A plush cat's tail hangs from a ring under the chin, and this part ties that ring to the hard core. Heights are below the head's middle.

In the core is a steel pin, 2 mm across, running front to back at 24.2 mm. The bosses that hold it stand 4.6 mm apart. The way out is a slit at 28 mm, 1.6 mm wide and 4.6 mm long. At about 34 mm the part passes the fur's seam, which runs left to right, and is sewn into it.

The ring has 2.5 mm wire, whose middle is at 37.15 mm. There the wire runs 26° askew to the pin, and it must swing freely by 60° either way.

A child may pull the tail with 90 N, and none of that may reach the fur. Yearly: 50,000.

The link must bend in every direction, let itself be sewn into a seam and carry 90 N, which suits polyester webbing. One strip, 4.2 mm wide and 0.5 mm thick, is heat-set round a mandrel. Its ends overlap in the waist under two bar tacks.

Two legs share the pull: 90 / (2 × 4.2 × 0.5) = 21 MPa. The tacks are still to be pull-tested. The width leaves 0.2 mm to each boss.

The upper eye is 2.2 mm, close round the pin. Below it the legs run 0.2 mm apart, 1.2 mm thick in all, or 1.5 mm pressed flat where the ends overlap, so they pass the 1.6 mm slit and can be sewn into the seam. The webbing's width stands across that seam, so the seam is left open over 6 mm, and the fur in front and behind is stitched to the webbing's two edges.

The lower eye is a slot of 5.6 × 3.2 mm. Lying 26° askew, the wire needs 2.5 / cos 26° + 4.2 × tan 26° = 4.8 mm of opening over the webbing's width, so a round eye of 3.2 mm would jam it.

CAD program (build123d, mm):

```python
"""Chin loop."""

from build123d import *

HEAD_Z = 137.5  # the head's middle over the tail's tip
PIN_D = 2
CHIN_PIN_Y = -24.2
TAIL_RING_R = 6.75
TAIL_RING_Z = 93.6
RING_WEB_W = 4.2
WEB_T = 0.5
WEB_EYE = 1.6
WEB_BEND = 1.2
WEB_WAIST = 0.2
CHIN_EYE_W = 5.6
CHIN_EYE_DROP = 0.15
CHIN_Y = TAIL_RING_Z + TAIL_RING_R - HEAD_Z


def chin_loop_inside():
    """An eye for the anchor pin, a waist that is sewn into the seam, and a wide eye for the tail ring."""
    low = CHIN_Y - CHIN_EYE_DROP
    with BuildSketch() as inside:
        with Locations((0, low)):
            SlotOverall(CHIN_EYE_W, 2 * WEB_EYE)
        with Locations((0, CHIN_PIN_Y - 0.1)):
            Circle(PIN_D / 2 + 0.1)
            Rectangle(WEB_WAIST, CHIN_PIN_Y - low, align=(Align.CENTER, Align.MAX))
        fillet(inside.vertices().filter_by_position(Axis.X, -WEB_WAIST, WEB_WAIST), WEB_BEND - 0.3)
    return inside.sketch


inside = chin_loop_inside()
width = RING_WEB_W

with BuildPart() as loop:
    with BuildSketch():
        offset(inside, WEB_T)
        add(inside, mode=Mode.SUBTRACT)
    extrude(amount=width / 2, both=True)

result = loop.part
```
